Please design the stand for a letter balance. Heights are from the counter; x runs along the beam from the fulcrum, y across it.

- **Fulcrum:** a 4 mm square knife, 48.7 long, edge down at height 96, lowered in from above with its beam. Under each end stands a V plate 7.92 wide, 6 high and 3 thick, its foot at 92. End covers, 11.5 wide, bear at y = ±24.5, each with an M3 screw at 85.5 and a hood resting at 99.
- **Pan, at x = -44:** a 23 mm cup rises and falls 2.3 mm each way, down to 45.7. Its yoke lands at 61. A 5 mm stem hangs below, at its lowest to height 1.7.
- **Check link:** its post has a 4 x 5 mm shank with the shoulder at 14, x = 0. The link must stop at 12.3, around x = -20.

The fulcrum takes 9 N, the link stop 31 N. A 16 oz letter may lie 59 mm off centre in y. Dry indoor counter; 2,000 a year, from a foundry without dies.

This piece joins a steady foot, two posts and a hollow tower, so I cast it in grey iron in sand, with one core and walls of about 4 mm. The foot is 124 x 87 mm. A letter 59 mm out then hangs only 16 mm beyond the rim, and the iron's weight holds it down.

The posts taper upwards with the 1.1° draft. Their tops are open, with a 7.5 mm half-round eye, so that the finished lever drops straight in. Pockets 8 wide and 3.2 deep, milled from the outer faces, hold the V plates.

The tower's throat is bored to 26 mm, 1.5 mm clear round the cup, and its milled rim is the pan's landing. Under the deck, a boss takes the link post in a 4 mm hole and a second boss stops the link. Only the working faces are machined, the foot's rim and the cover seats among them. The rest is black enamel, with the seats masked.

CAD program (FreeCAD, mm):

```python
"""Base."""

import FreeCAD as App
import Part
from FreeCAD import Vector
from math import copysign, cos, radians, sqrt, tan

FULCRUM_Z, ARM, SWING = 96, 44, 3
DRAFT, STOCK, WALL, FILLET = 1.1, 2, 4, 2  # castings
BASE_L, BASE_W, BASE_R, BAND_H = 124, 87, 12, 9
OGEE_IN, OGEE_R, OGEE_TOP, OGEE_LEAN, COVE_R, ROUND_R = 5, 8.5, 23.5, 12, 5, 5.5
DECK_L, DECK_W, DECK_R, DECK_Z, EDGE_R = 97, 61, 2, 25, 0.7
TURRET_D, TURRET_Z, MOUTH_D, MOUTH_DEPTH, LIP_R = 32.5, 61, 28, 3, 1
THROAT_D, THROAT_DEPTH = 26, 15  # the cup meets it before the pan can slip off the knife that it hangs from, at the beam's short end
FLARE = [(33, 38, 43, 7), (44, 33.5, 36.5, 12), (55, 31, 31, 15)]
SKIRT = [(24.5, 46, 53, 1.5), (29, 42, 48, 3), (35, 38.5, 43.5, 5), (44, 36, 39, 6), (54, 34.5, 35, 6)]  # corners taper to the deck
SHAFT = [(19, 40, 46, 4), (34, 30, 34, 5), (TURRET_Z - THROAT_DEPTH, 24.5, 24.5, 12), (72, 23, 23, 11.3)]
ARCH, ARCH_R, TOE_R, SKIRT_Z = [(0, 53), (10, 38), (14, 34.8)], 30, 5, 35
POST_W = 14.4  # at the foot, widened by the pattern's draft
POST_IN, POST_OUT, POST_CROWN, POST_TOP, EYE_D = 18, 27, 14, 99, 7.5
FOOT_PROUD, FOOT_SPRING, FOOT_TOP = 0.4, 35, 44
COVER_Z = 79
SCREW_Z = 85.5
SCREW_D = 3
THRUST_Y = 24.5
POCKET_W, POCKET_DEPTH, POCKET_R = 8, 3.2, 1.7
SEAT_FOOT = 4
LINK_Z = 7.5
LINK_H = 7
SHANK_D = 4
BOSS_D, BOSS_Z, BOSS_HOLE_DEPTH, STOP_D, STOP_X = 12, 14, 6.5, 8, 20
STOP_Z = LINK_Z + LINK_H / 2 / cos(radians(SWING)) + (STOP_X + STOP_D / 2) * tan(radians(SWING))

UP = Vector(0, 0, 1)


def level_edges(part, z):
    edges = []
    for edge in part.Edges:
        start, end = edge.ParameterRange
        if all(abs(edge.valueAt(t).z - z) < 0.01 for t in (start, (start + end) / 2, end)):
            edges.append(edge)
    return edges


def level_face(part, z):
    return next(face for face in part.Faces if len(level_edges(face, z)) == len(face.Edges))


def inner_edges(face):
    outer = face.OuterWire
    return [edge for wire in face.Wires if not wire.isSame(outer) for edge in wire.Edges]


def rounded_rect(length, width, radius, z):
    x, y = length / 2 - radius, width / 2 - radius
    arcs = [
        Part.makeCircle(radius, Vector(cx, cy, z), UP, 90 * i, 90 * i + 90)
        for i, (cx, cy) in enumerate([(x, y), (-x, y), (-x, -y), (x, -y)])
    ]
    edges = []
    for arc, following in zip(arcs, arcs[1:] + arcs[:1]):
        start = arc.valueAt(arc.LastParameter)
        end = following.valueAt(following.FirstParameter)
        edges += [arc, Part.LineSegment(start, end).toShape()]
    return Part.Wire(edges)


def block(z, length, width, radius, height, taper):
    inset = height * tan(radians(taper))
    return tower(
        [
            (z, length, width, radius),
            (z + height, length - 2 * inset, width - 2 * inset, radius - inset),
        ],
        ruled=True,
    )


def tower(rows, ruled=False):
    sections = [rounded_rect(length, width, radius, z) for z, length, width, radius in rows]
    return Part.makeLoft(sections, True, ruled, False, 8)


def radius_arc(start, end, radius):
    """An arc in the XZ plane, bulging to the left of its chord, or to the right if the radius is negative."""
    start, end = Vector(start[0], 0, start[1]), Vector(end[0], 0, end[1])
    chord = end - start
    sagitta = abs(radius) - sqrt(radius**2 - (chord.Length / 2) ** 2)
    left = Vector(-chord.z, 0, chord.x).normalize()
    middle = (start + end) * 0.5 + left * copysign(sagitta, radius)
    return Part.Arc(start, middle, end).toShape()


def plinth():
    body = block(-STOCK, BASE_L, BASE_W, BASE_R, STOCK + BAND_H, DRAFT).fuse(
        block(BAND_H, BASE_L - 2 * OGEE_IN, BASE_W - 2 * OGEE_IN, OGEE_R, OGEE_TOP - BAND_H, OGEE_LEAN)
    )
    ledge = level_face(body, BAND_H)
    body = body.makeFillet(COVE_R, inner_edges(ledge))
    body = body.makeFillet(EDGE_R, ledge.OuterWire.Edges)
    body = body.makeFillet(ROUND_R, level_edges(body, OGEE_TOP))
    body = body.fuse(block(DECK_Z - WALL, DECK_L, DECK_W, DECK_R, WALL, DRAFT))
    return body.makeFillet(EDGE_R, level_edges(body, DECK_Z))


def turret():
    """A round collar that flares into a square skirt, with a pointed arch on each side."""
    crown, spring, toe = ARCH
    left_spring, left_toe = (-spring[0], spring[1]), (-toe[0], toe[1])
    sill = Part.makePolygon(
        [Vector(toe[0], 0, toe[1]), Vector(0, 0, DECK_Z), Vector(left_toe[0], 0, left_toe[1])]
    )
    outline = Part.Wire(
        [
            radius_arc(crown, spring, ARCH_R),
            radius_arc(spring, toe, -TOE_R),
            *sill.Edges,
            radius_arc(left_toe, left_spring, -TOE_R),
            radius_arc(left_spring, crown, ARCH_R),
        ]
    )
    arch = Part.Face(outline).extrude(Vector(0, 2 * TURRET_D, 0)).translated(Vector(0, -TURRET_D, 0))
    arches = Part.makeBox(DECK_W, DECK_W, SKIRT_Z, Vector(-DECK_W / 2, -DECK_W / 2, 0))
    arches = arches.fuse(arch).fuse(arch.rotated(Vector(0, 0, 0), UP, 90))
    collar = Part.makeCone(
        TURRET_D / 2 + (TURRET_Z - SKIRT_Z) * tan(radians(DRAFT)),
        TURRET_D / 2 - STOCK * tan(radians(DRAFT)),
        TURRET_Z + STOCK - SKIRT_Z,
        Vector(0, 0, SKIRT_Z),
    )
    return tower(SKIRT).common(arches).fuse(tower(FLARE)).fuse(collar)


def post():
    """The rear post: crowned outside, on a square foot with a pointed arch."""
    arch_x = POST_W / 2 + 2 * FOOT_PROUD
    sides = Part.makePolygon(
        [
            Vector(arch_x, 0, FOOT_SPRING),
            Vector(arch_x, 0, 0),
            Vector(-arch_x, 0, 0),
            Vector(-arch_x, 0, FOOT_SPRING),
        ]
    )
    outline = Part.Wire(
        [
            radius_arc((0, FOOT_TOP), (arch_x, FOOT_SPRING), POST_W),
            *sides.Edges,
            radius_arc((-arch_x, FOOT_SPRING), (0, FOOT_TOP), POST_W),
        ]
    )
    arch = Part.Face(outline).extrude(Vector(0, DECK_W, 0))
    foot = (
        block(
            DECK_Z,
            POST_W + FOOT_PROUD,
            POST_OUT - POST_IN + 2 * FOOT_PROUD,
            EDGE_R,
            FOOT_TOP - DECK_Z + 1,
            DRAFT,
        )
        .translated(Vector(0, (POST_IN + POST_OUT) / 2, 0))
        .common(arch)
    )

    # Drafted flat sides, and a cone for the crown
    height = POST_TOP + STOCK - DECK_Z
    inset = height * tan(radians(DRAFT))
    sections = []
    for z, d in ((DECK_Z, 0), (DECK_Z + height, inset)):
        x, y_in, y_out = POST_W / 2 - d, POST_IN + d, DECK_W / 2
        corners = [Vector(-x, y_in, z), Vector(x, y_in, z), Vector(x, y_out, z), Vector(-x, y_out, z)]
        sections.append(Part.makePolygon(corners + corners[:1]))
    crown = Part.makeCone(
        POST_CROWN, POST_CROWN - inset, height, Vector(0, POST_OUT - POST_CROWN, DECK_Z)
    )
    body = Part.makeLoft(sections, True, True).common(crown)
    inner_corners = [
        edge
        for edge in body.Edges
        if edge.BoundBox.ZLength > 1 and edge.CenterOfMass.y < POST_IN + FILLET
    ]
    return body.makeFillet(FILLET, inner_corners).fuse(foot).removeSplitter()


def base_outside():
    body = (
        plinth()
        .translated(Vector(-ARM / 2, 0, 0))
        .fuse(post())
        .fuse(post().rotated(Vector(0, 0, 0), UP, 180))
        .fuse(turret().translated(Vector(-ARM, 0, 0)))
    )
    deck = level_face(body, DECK_Z)
    return body.makeFillet(FILLET, inner_edges(deck))


def base_hollow():
    # The room under the deck and up the turret, round the link's boss and stop
    inset = OGEE_IN + WALL
    room = (
        block(
            -STOCK,
            BASE_L - 2 * WALL,
            BASE_W - 2 * WALL,
            BASE_R - WALL,
            STOCK + BAND_H - WALL,
            2 * DRAFT,
        )
        .fuse(
            block(
                BAND_H - WALL,
                BASE_L - 2 * inset,
                BASE_W - 2 * inset,
                OGEE_R,
                OGEE_TOP - BAND_H,
                OGEE_LEAN,
            )
        )
        .translated(Vector(-ARM / 2, 0, 0))
    )
    room = room.makeFillet(FILLET, level_edges(room, BAND_H - WALL) + level_edges(room, OGEE_TOP - WALL))
    slope = tan(radians(2 * DRAFT))
    for x, z, d in ((0, BOSS_Z, BOSS_D), (-STOP_X, STOP_Z, STOP_D)):
        foot_r = d / 2 - STOCK * slope
        room = room.cut(
            Part.makeCone(foot_r, foot_r + (DECK_Z - z) * slope, DECK_Z - z, Vector(x, 0, z - STOCK))
        )
    ceiling = level_face(room, OGEE_TOP - WALL)
    room = room.makeFillet(FILLET, inner_edges(ceiling))
    return room.fuse(tower(SHAFT, ruled=True).translated(Vector(-ARM, 0, 0)))


base = base_outside().common(
    Part.makeBox(2 * BASE_L, 2 * BASE_L, POST_TOP, Vector(-BASE_L, -BASE_L, 0))
)
base = base.cut(Part.makeCylinder(TURRET_D, 2 * STOCK, Vector(-ARM, 0, TURRET_Z)))
base = base.makeFillet(LIP_R, level_edges(base, TURRET_Z))
for d, depth in ((MOUTH_D, MOUTH_DEPTH), (THROAT_D, THROAT_DEPTH)):
    base = base.cut(Part.makeCylinder(d / 2, depth, Vector(-ARM, 0, TURRET_Z - depth)))
base = base.cut(base_hollow())

# Faces of the link's boss and stop, and the seat of the link post
for x, z in ((0, BOSS_Z), (-STOP_X, STOP_Z)):
    base = base.cut(Part.makeCylinder(BOSS_D / 2 + 1, 2 * STOCK, Vector(x, 0, z - 2 * STOCK)))
base = base.cut(Part.makeCylinder(SHANK_D / 2, BOSS_HOLE_DEPTH, Vector(0, 0, BOSS_Z)))

# Cover seats, pockets for the bearings, room for the knife, and screw holes
for side in (1, -1):
    base = base.cut(
        Part.makeBox(
            2 * POST_W,
            2 * WALL,
            POST_TOP,
            Vector(-POST_W, side * (THRUST_Y + WALL) - WALL, COVER_Z),
        )
    )
    pocket = Part.makeBox(
        POCKET_W,
        2 * POCKET_DEPTH,
        2 * POCKET_W,
        Vector(-POCKET_W / 2, side * THRUST_Y - POCKET_DEPTH, FULCRUM_Z - SEAT_FOOT),
    )
    corners = [edge for edge in pocket.Edges if abs(edge.tangentAt(edge.FirstParameter).y) > 0.9]
    base = base.cut(pocket.makeFillet(POCKET_R, corners))
for z, d in ((POST_TOP, EYE_D), (SCREW_Z, SCREW_D)):
    base = base.cut(Part.makeCylinder(d / 2, 2 * BASE_W, Vector(0, -BASE_W, z), Vector(0, 1, 0)))

result = base
Part.show(result)
```
